A vacuum lifter holds smooth, dry steel sheets on eight round discs, and each disc needs a seal, 800 a year, that can be changed by hand. Measured up from its underside, the disc is 254 across as far as 12, 236 from 12 to 18, and 270 above that; the seal must close first under the pad's own weight, on sheets that bow by up to 10 mm over their length, and then enclose at least 243 mm across at 53 to 74 kPa of vacuum, with 1226 N hanging on the pad and the disc kept off the sheet. It works indoors at 5 to 40 °C, in scale dust, for about 100 lifts a day.

Closing on a light touch and bearing a hard squeeze are different jobs, so the section has a thin lip for the first and a thick rib for the second. That shape needs a mould, which 800 a year can pay for. The seal is NBR, and the mould parts round the lip's outer edge, just above its foot, so no flash lies on a sealing face.

The lip spreads to 320 and reaches 3 lower than the rib, so it lands first. It thins from about 5 to 3 mm, and its root is rounded 1.5.

The rib is 8 wide and fits round the 254 mm core. That encloses 50,700 mm², or 2690 N at 53 kPa, 2.2 times the load. At 70 kPa the rib bears (3550 − 1226) N / 6600 mm² = 0.35 MPa. It stands 3.5 below the disc to allow for the squeeze.

A tongue 6 high sits in the disc's groove. It is moulded 230 across for a groove of 236, and this stretch holds it there without glue.

CAD program (build123d, mm):

```python
"""Pad seal. A tongue in the disc's groove, a rib that bears on the sheet, and the lip outside it."""

from build123d import *

DISC_D, DISC_T, DISC_GAP, DISC_FLANGE = 270, 24, 1, 6
GROOVE_D, GROOVE_H, DISC_CORE_D = 236, 6, 254
GROOVE_TOP = DISC_T - DISC_FLANGE
SEAL_D, SEAL_RIB, SEAL_TIP = 320, 8, 1.5  # size 300
SEAL_STRETCH, SEAL_SQUEEZE = 6, 2.5  # moulded so much under the disc's diameters; the vacuum squeezes the rib by 12 %
SEAL_LEAD = 3  # the lip lands before the rib, and makes the first seal under the pad's own weight
SEAL_FOOT = -DISC_GAP - SEAL_SQUEEZE - SEAL_LEAD

top, low, rib = GROOVE_TOP, GROOVE_TOP - GROOVE_H, SEAL_FOOT + SEAL_LEAD
tongue, core = (GROOVE_D - SEAL_STRETCH) / 2, (DISC_CORE_D - SEAL_STRETCH) / 2
rim, tip = DISC_D / 2, SEAL_D / 2
with BuildPart() as seal:  # as moulded: fitted, it is stretched round the disc and its lip spreads on the sheet
    with BuildSketch(Plane.XZ) as section:
        Polygon((tongue, low), (core, low), (core, rib), (core + SEAL_RIB, rib), (rim, low - 1),
                (tip - 3, SEAL_FOOT), (tip, SEAL_FOOT), (tip, SEAL_FOOT + SEAL_TIP), (rim, top), (tongue, top), align=None)
        fillet([*section.vertices().group_by(Axis.Y)[1], section.vertices().sort_by_distance((rim, low, 0))[0]], 1.5)
    revolve(axis=Axis.Z)

result = seal.part
```
